This plate is the floor of a six-rotor drone. It ties the arms together, carries the landing gear and distributes battery power. Datum: plate centre, x to the right.

- Six arms, every 60° from x. Each stands on a footprint 26.6 mm wide and takes M2.5 screws 97.5 mm out, 10 mm either side of the arm's centre line. Each arm pulls outward with 76 N.
- Two leg fittings below, centred at x = ±65 mm, each with four M3 screws at ±12.5 mm in x and ±13 mm in y. A landing puts up to 5.5 N·m into one.
- Four rail hangers below: M2.5 screws at x = ±23 and ±37 mm, y = ±50 mm.
- Flight controllers with 30.5 or 45 mm square M3 patterns.
- Straps 20 mm wide, and leads, pass through.
- 60 A lasting, at up to 16.8 V, from one lead to six outputs.
- Outdoor use. 10,000 a year.

Structure and power distribution in one piece point to a circuit board: FR4, 1.6 mm thick, with heavy copper on both sides, drilled and routed by a board house.

The outline is a hexagon with six lobes 26.6 mm wide, as wide as the arms' feet, blended with 28 mm radii so that the pull spreads into the middle. Two screws share 76 N, so each hole bears 38 / (2.5 × 1.6) = 9.5 MPa.

Eight radial slots, 3.2 mm wide, take the 30.5 mm controller; holes on a 31.8 mm radius take the 45 mm one. Slots 30 × 4.5 mm pass the straps, and wider ones at the sides and waist pass straps and leads. Four lobes have windows. The two side lobes have none, because the leg fittings sit there.

The leg fittings are the weak place: their moment goes into thin board near the slots. It needs a landing test.

The part in CadQuery (millimetres):

```python
"""Lower plate."""

from math import cos, hypot, radians
import cadquery as cq

ARMS = 6
PLATE_T = 1.6
LOBE_END = 101
ARM_ANGLES = [k * 360 / ARMS for k in range(ARMS)]
SIDES = (1, -1)
M25, M3 = 2.5, 3
CLEAR = {M25: 2.7, M3: 3.2}
SCREW_CIRCLE = 97.5
FOOT_SCREW_Y = 10
FOOT_SCREWS = [(SCREW_CIRCLE, s * FOOT_SCREW_Y) for s in SIDES]
FOOT_HALF = 13.3
LOBE_CORNER = 1.5
CONTROLLER_SQUARE = 45  # flight controller, 45 x 45 pattern
CONTROLLER_CIRCLE = CONTROLLER_SQUARE / 2 / cos(radians(45))
LOWER_WAIST, LOWER_LOBE_HALF, LOWER_BLEND = 73, FOOT_HALF, 28
LOWER_LOBE_WINDOW = (66.5, 86.5, 5.5, 10.5, 3.5)
LEG_HOLE = 23
CENTRE_HOLE = 10
RAYS, RAY_FROM, RAY_TO, RAY_W = 8, 10.5, 28, CLEAR[M3]  # slots that take the 30.5 x 30.5 pattern
STRAP_SLOT, STRAP_SLOTS_Y = (30, 4.5), (39, 49)
SIDE_SLOT, SIDE_SLOT_X = (36, 7), 40
WAIST_SLOT, WAIST_SLOT_R = (25, 6.5), 62
SOCKET_X = 65
SOCKET_PITCH = (25, 26)
RAIL_PITCH = 60
HANGER_Y = 50
HANGER_PITCH = 14
SOCKET_HOLES = [(i * SOCKET_PITCH[0] / 2, j * SOCKET_PITCH[1] / 2) for i in SIDES for j in SIDES]
HANGERS = [(i * RAIL_PITCH / 2, j * HANGER_Y) for j in (-1, 1) for i in SIDES]
HANGER_HOLES = [(x + s * HANGER_PITCH / 2, y) for x, y in HANGERS for s in SIDES]


def tapered_window(start, end, narrow, wide, corner):
    points = [(start, -narrow), (end, -wide), (end, wide), (start, narrow), (start, -narrow)]
    window = cq.Sketch().polygon(points).vertices().fillet(corner)
    return cq.Workplane("XY").placeSketch(window).extrude(PLATE_T)


def star_plate(waist, half, blend):
    """Six square-ended lobes on a hexagon, blended into its flats."""
    star = cq.Workplane("XY").polygon(ARMS, 2 * waist / cos(radians(180 / ARMS))).extrude(PLATE_T)
    lobe = cq.Workplane("XY").box(LOBE_END, 2 * half, PLATE_T, centered=(False, True, False))
    for a in ARM_ANGLES:
        star = star.union(lobe.rotate((0, 0, 0), (0, 0, 1), a))
    star = star.edges("|Z").filter(lambda e: hypot(e.Center().x, e.Center().y) < LOBE_END).fillet(blend)
    return star.edges("|Z").filter(lambda e: hypot(e.Center().x, e.Center().y) > LOBE_END).fillet(LOBE_CORNER)


plate = star_plate(LOWER_WAIST, LOWER_LOBE_HALF, LOWER_BLEND)
lobe_window = tapered_window(*LOWER_LOBE_WINDOW)
waist_slot = cq.Workplane("XY").center(WAIST_SLOT_R, 0).slot2D(*WAIST_SLOT, 90).extrude(PLATE_T)
foot_holes = cq.Workplane("XY").pushPoints(FOOT_SCREWS).circle(CLEAR[M25] / 2).extrude(PLATE_T)

for a in ARM_ANGLES:
    plate = plate.cut(foot_holes.rotate((0, 0, 0), (0, 0, 1), a))
    if a % 180:
        plate = plate.cut(lobe_window.rotate((0, 0, 0), (0, 0, 1), a))
    if a % 180 != 60:
        plate = plate.cut(waist_slot.rotate((0, 0, 0), (0, 0, 1), a + 30))

result = (
    plate.faces(">Z")
    .workplane(origin=(0, 0, PLATE_T))
    .pushPoints([(s * SOCKET_X, 0) for s in SIDES])
    .hole(LEG_HOLE)
    .pushPoints([(0, 0)])
    .hole(CENTRE_HOLE)
    .polarArray((RAY_FROM + RAY_TO) / 2, 0, 360, RAYS)
    .slot2D(RAY_TO - RAY_FROM, RAY_W)
    .cutThruAll()
    .pushPoints([(0, s * y) for y in STRAP_SLOTS_Y for s in SIDES])
    .slot2D(*STRAP_SLOT)
    .cutThruAll()
    .pushPoints([(s * SIDE_SLOT_X, 0) for s in SIDES])
    .slot2D(*SIDE_SLOT, 90)
    .cutThruAll()
    .pushPoints([(s * SOCKET_X + x, y) for s in SIDES for x, y in SOCKET_HOLES])
    .hole(CLEAR[M3])
    .pushPoints(HANGER_HOLES)
    .hole(CLEAR[M25])
    .polarArray(CONTROLLER_CIRCLE, 0, 360, RAYS)
    .hole(CLEAR[M3])
)
```
